- This lever stands on a wooden control surface, and a pushrod swings the surface by it. One kind serves two elevators and a rudder: 60 a year.
- Datum: the point straight out from the elevator's hinge axis, in the plane of its flat face; x aft, y outwards. On the rudder it lies 5 mm aft of the hinge axis.
- Pushrod: a ball link with an M3 stud, screwed in sideways at (11, 21).
- Elevator: cedar from x 2.5 aft, 8.8 mm thick at x 6 and only 5.2 at x 28.
- Rudder: thicker, but the wood stands up to 6 mm above the datum, so up to there the lever must fit a slot no longer than its root.
- Load: 77 N along x at the ball, either way, when the rudder's servo stalls.
- Outdoors, with some fuel and exhaust.

The thin elevator decides the root. At x 28 it has 5.2 mm of wood, so the tab goes 4 mm deep and leaves about 1 mm. To make up for the small depth it is long, from x 6 to x 28. The stalled servo brings 77 N x 23 mm = 1.8 N m, which loads the glue on the tab's two sides to about 3 MPa at its ends. Three 2 mm holes through the tab let the glue key across.

Above the tab the outline narrows to an 8 mm round head at the ball. It never reaches beyond the tab's length, so it also drops into the rudder's deeper slot.

Sheet of 3 mm 6061-T6 gives the M3 stud six turns of thread. The profile is laser-cut, the ball's hole is tapped, and the piece is anodised black against weather and exhaust.

The part in CadQuery (millimetres):

```python
"""Horn."""

import cadquery as cq

HORN_BALL, HORN_T, HORN_FRONT = (11, 21), 3, 6  # ball, aft and outwards from the datum; thickness; where the tab begins
HORN_TAB = (28, 4)
HORN_KEYS = (4, 7)  # the first hole from the tab's front, and their pitch

(end, deep), (x, high), (first, pitch) = HORN_TAB, HORN_BALL, HORN_KEYS

result = (
    cq.Workplane("XY")
    .moveTo(HORN_FRONT, -deep)
    .lineTo(end, -deep)
    .lineTo(end, 1)
    .lineTo(x + 10, 5)
    .lineTo(x + 4, high)
    .threePointArc((x, high + 4), (x - 4, high))
    .lineTo(HORN_FRONT, 2)
    .close()
    .pushPoints([HORN_BALL])
    .circle(3 / 2)
    .pushPoints([(at, 0.5 - deep / 2) for at in range(HORN_FRONT + first, end - 2, pitch)])
    .circle(2 / 2)
    .extrude(HORN_T)
)
```
